Design the open case of a small worm gearbox. Datum: output axis and chassis floor, in mm.

- Output: flanged bush 12 x 8, flange 16 x 2 below the seat at -3.5; gear 41 across, heights 3 to 11.
- Wheel: on a 3 x 22 pin at (12.8, -22.7), foot at -1.5; pinion from 3.6, wheel 26 across up to 17.7.
- Motor: axis along X at y -37.4, height 14.5. Its face is at x -3, with a 10 mm boss and two M2.5 holes 16 apart.
- Worm bearing: 7 across, 3 wide, x 22 to 25, same axis.
- Chassis: holes of 16.3 and 6.3 below output and wheel; three posts 9.7 high at radius 28, at 0, 100 and 195 degrees.
- A lid closes it at height 11.5, with three 2.2 mm tapping screws: at radius 25.6, at 50 and 150 degrees, and at (29.8, -26.5). It also holds the upper ends of output shaft and pin, and keeps the worm bearing down.

Blocked, the output gives 2 N m and the worm thrusts 52 N either way. Grease inside, damp air outside. 120,000 a year.

Every gear centre depends on this one piece, so bush, pin, motor and worm bearing all seat in it. Glass-filled nylon, moulded, keeps them in place under load.

The walls follow the gears at 1.6 mm over a 1.8 mm floor. The motor bolts to a wall 2 mm thick and 25.6 mm wide that stands up through the joint; one slide cores its 10.1 mm seat.

The worm's bearing drops into a half-round cradle that is open upward, so it needs no slide. Lips on both sides take the 52 N either way.

Two round bosses, 16 and 6 mm, reach through the chassis holes and locate the drive. Three lugs on the posts take its screws.

The bush seat is 11.92 mm for a tight fit, and the flange stops the bush from below. The pin's hole is 0.03 mm tight.

The part in FreeCAD (millimetres):

```python
"""Gear case. X and Y start at the output axis; the chassis floor is at Z = 24, so heights here are 24 more than in the brief."""

from math import acos, atan2, cos, hypot, pi, radians, sin, sqrt, tan

import FreeCAD as App
import Part
from FreeCAD import Vector

WALL = 2
DRAFT = 1
UNDER = 22
FLOOR = UNDER + WALL
SMALL_PILOT = 1.75
BOSS_D = 6
SMALL_BOSS_D = 4.8
CLEAR = 3.2
SPUR_MODULE = 0.8
PINION_TEETH = 15
GEAR_TEETH = 50
WORM_MODULE = 0.8
WHEEL_TEETH = 30
WORM_PITCH_D = 5
HELIX = 9.2
WHEEL_PITCH_D = WORM_MODULE * WHEEL_TEETH / cos(radians(HELIX))
MOTOR_X, MOTOR_Y, MOTOR_Z = -3, -37.4, 38.5
MOTOR_BOSS = 10
MOTOR_HOLES = 16
IDLER_Y = MOTOR_Y + (WORM_PITCH_D + WHEEL_PITCH_D) / 2 + 0.05
IDLER_X = sqrt((SPUR_MODULE * (PINION_TEETH + GEAR_TEETH) / 2 + 0.03) ** 2 - IDLER_Y ** 2)
GEAR_Z = 27
PINION_Z = 27.6
BEARING, BEARING_X, SEAT_LIP, SEAT_W = (3, 7, 3), 22, 1.25, 10.4  # 683
CASE_R = 22
WHEEL_ROOM = 13.7
CASE_WALL = 1.6
CASE_TOP = 35.5
HOOD_TOP = 45.8
LOW_BUSH_Z = 20.5
CASE_BOSS_D, DOWEL, DOWEL_Z = 16, (3, 22), 22.5
CASE = [(0, 0, CASE_R), (-3, -24.1, -2), (1, -46.8, 2), (4, -46.8, 2), (22.7, -40.8, 2), (IDLER_X, IDLER_Y, WHEEL_ROOM)]
MOTOR_WALL, MOTOR_SEAT = (2, 25.6), MOTOR_BOSS + 0.1
MOUNT_R, MOUNT_ANGLES, LID_SCREW_R, LID_SCREW_ANGLES, LOBE_SCREW = 28, (0, 100, 195), 25.6, (50, 150), (29.8, -26.5)


def polar(r, angle):
    return r * cos(radians(angle)), r * sin(radians(angle))


MOUNTS = [polar(MOUNT_R, a) for a in MOUNT_ANGLES]
LID_SCREWS = [*(polar(LID_SCREW_R, a) for a in LID_SCREW_ANGLES), LOBE_SCREW]


def outline(rounds, grow=0, z=0):
    """A wire at height z that runs taut round the circles (x, y, radius), anticlockwise; a negative radius is an inside corner."""
    rounds = [(x, y, r + grow) for x, y, r in rounds]
    pairs = list(zip(rounds, rounds[1:] + rounds[:1]))
    normals = [atan2(b[1] - a[1], b[0] - a[0]) - acos((a[2] - b[2]) / hypot(b[0] - a[0], b[1] - a[1])) for a, b in pairs]
    on = lambda c, angle: Vector(c[0] + c[2] * cos(angle), c[1] + c[2] * sin(angle), z)
    edges = []
    for k, (a, b) in enumerate(pairs):
        sweep = (normals[k] - normals[k - 1]) % (2 * pi) - 2 * pi * (a[2] < 0)
        edges.append(Part.Arc(on(a, normals[k - 1]), on(a, normals[k] - sweep / 2), on(a, normals[k])).toShape())
        edges.append(Part.LineSegment(on(a, normals[k]), on(b, normals[k])).toShape())
    return Part.Wire(edges)


def oblong_rounds(length, width, r, x=0, y=0):
    return [(x + i * (length / 2 - r), y + j * (width / 2 - r), r) for i, j in ((1, -1), (1, 1), (-1, 1), (-1, -1))]


def prism(rounds, z0, z1, grow=0, draft=DRAFT):
    """An outline at z0, drawn to z1 and narrowing by the draft."""
    end_grow = grow - abs(z1 - z0) * tan(radians(draft))
    return Part.makeLoft([outline(rounds, grow, z0), outline(rounds, end_grow, z1)], True, True)


def section(*corners):
    """A face through the corners (x, y, z)."""
    points = [Vector(*c) for c in corners]
    return Part.Face(Part.makePolygon(points + points[:1]))


def turned(*corners):
    """A section (radius, height) revolved about Z."""
    return section(*((r, 0, z) for r, z in corners)).revolve(Vector(0, 0, 0), Vector(0, 0, 1), 360)


def peg(d, z0, z1, draft=DRAFT):
    """Diameter d at z0, narrowing toward z1 by the draft."""
    return turned((0, z0), (d / 2, z0), (d / 2 - abs(z1 - z0) * tan(radians(draft)), z1), (0, z1))


def rod(d, z0, z1):
    return peg(d, z0, z1, 0)


def pilot_hole(d, mouth, end):
    """A hole with a lead-in at its mouth; a deep one has draft, and its size halfway down."""
    lead, depth = 0.4 if end > mouth else -0.4, abs(end - mouth)
    taper = depth / 2 * tan(radians(0.6)) if depth > 7 else 0
    return turned((0, mouth), (d / 2 + 0.3, mouth), (d / 2 + taper, mouth + lead), (d / 2 - taper, end), (0, end))


def motor_wall():
    t, w = MOTOR_WALL
    top = HOOD_TOP + 0.2
    wall = section(
        (MOTOR_X, MOTOR_Y - w / 2, FLOOR),
        (MOTOR_X, MOTOR_Y + w / 2, FLOOR),
        (MOTOR_X, MOTOR_Y + w / 2 - 0.3, top),
        (MOTOR_X, MOTOR_Y - w / 2 + 0.3, top),
    ).extrude(Vector(t + 0.1, 0, 0))
    # the inner side leans by 0.6 degrees
    low, high, y = FLOOR - 5, top + 5, MOTOR_Y - w
    lean = lambda z: MOTOR_X + t - (z - MOTOR_Z) * tan(radians(0.6))
    side = section((MOTOR_X - 5, y, low), (lean(low), y, low), (lean(high), y, high), (MOTOR_X - 5, y, high))
    return wall.common(side.extrude(Vector(0, 2 * w, 0)))


def bearing_block(low):
    """The worm's bearing drops into this from above, and is held both ways."""
    length = BEARING[2] + 2 * SEAT_LIP
    return prism(oblong_rounds(length, SEAT_W, 0.3, BEARING_X - SEAT_LIP + length / 2, MOTOR_Y), MOTOR_Z + BEARING[1] / 2 - 0.1, low, 0, -0.6)


def cradle(d, x0, x1):
    """A half round about the worm's axis, open upward."""
    profile = outline([(MOTOR_Y, MOTOR_Z, d / 2), (MOTOR_Y, HOOD_TOP, d / 2 + 0.15)])
    notch = Part.Face(profile).extrude(Vector(0, 0, x1 - x0))
    # X, Y, Z of the profile become Y, Z, X
    notch.Placement = App.Placement(Vector(x0, 0, 0), App.Rotation(Vector(1, 1, 1), 120))
    return notch


def under_block():
    """The pocket that cores the bearing's block from below."""
    return prism(oblong_rounds(BEARING[2] + 3, SEAT_W - 2.6, 0.5, BEARING_X + BEARING[2] / 2 + 1.7, MOTOR_Y), CASE_TOP - 2.1, FLOOR, 0, -0.6)


def ear(at, r, z0, z1, reach):
    """A lug that runs from a screw toward the origin."""
    inner = [v * (1 - reach / hypot(*at)) for v in at]
    return prism([(*at, r), (*inner, r + 0.5)], z0, z1)


floor = FLOOR + 1.8
along_motor = App.Placement(Vector(0, MOTOR_Y, MOTOR_Z), App.Rotation(Vector(0, 1, 0), 90)).toMatrix()
idler = Vector(IDLER_X, IDLER_Y, 0)
wheel_room = peg(2 * WHEEL_ROOM - 0.2, HOOD_TOP, FLOOR, 0.6).translated(idler)

case = prism(CASE, CASE_TOP, FLOOR, CASE_WALL)
for at in MOUNTS:
    case = case.fuse(ear(at, 3.3, CASE_TOP, CASE_TOP - 1.8, 6))
for x, y in LID_SCREWS:
    case = case.fuse(peg(SMALL_BOSS_D + 0.2, CASE_TOP, FLOOR).translated(Vector(x, y, 0)))
case = case.removeSplitter()
case = case.cut(prism(CASE, CASE_TOP, floor))
case = case.fuse(motor_wall()).removeSplitter()
room = prism(CASE, CASE_TOP, FLOOR, 0.8).fuse(prism(CASE, CASE_TOP, HOOD_TOP, CASE_WALL))
case = case.fuse(bearing_block(FLOOR).cut(wheel_room).common(room)).removeSplitter()
case = case.cut(under_block())
case = case.cut(cradle(BEARING[1] + 0.02, BEARING_X, BEARING_X + BEARING[2] + 0.05))
case = case.cut(cradle(BEARING[1] - 1.3, BEARING_X - 2, BEARING_X + BEARING[2] + 2))
case = case.fuse(peg(CASE_BOSS_D, FLOOR, LOW_BUSH_Z))  # pilots in the chassis
case = case.fuse(peg(CASE_BOSS_D, floor, GEAR_Z - 0.5)).removeSplitter()
case = case.cut(pilot_hole(11.92, LOW_BUSH_Z, GEAR_Z))  # the bush is tight in its seat, and its flange stops it from below

case = case.fuse(peg(BOSS_D, FLOOR, DOWEL_Z - 1.2).translated(idler))
case = case.fuse(peg(BOSS_D, floor, PINION_Z - 0.1).translated(idler)).removeSplitter()
case = case.cut(pilot_hole(DOWEL[0] - 0.03, PINION_Z - 0.1, DOWEL_Z).translated(idler))

for x, y in MOUNTS:
    case = case.cut(rod(CLEAR, CASE_TOP - 1.8, CASE_TOP).translated(Vector(x, y, 0)))
for x, y in LID_SCREWS:
    case = case.cut(pilot_hole(SMALL_PILOT + 0.1, CASE_TOP, floor).translated(Vector(x, y, 0)))

case = case.cut(pilot_hole(MOTOR_SEAT, MOTOR_X, MOTOR_X + 2.3).transformed(along_motor))
for y in (-MOTOR_HOLES / 2, MOTOR_HOLES / 2):
    case = case.cut(rod(2.8, MOTOR_X, MOTOR_X + 2.3).translated(Vector(0, y, 0)).transformed(along_motor))

result = case.removeSplitter()
Part.show(result)
```
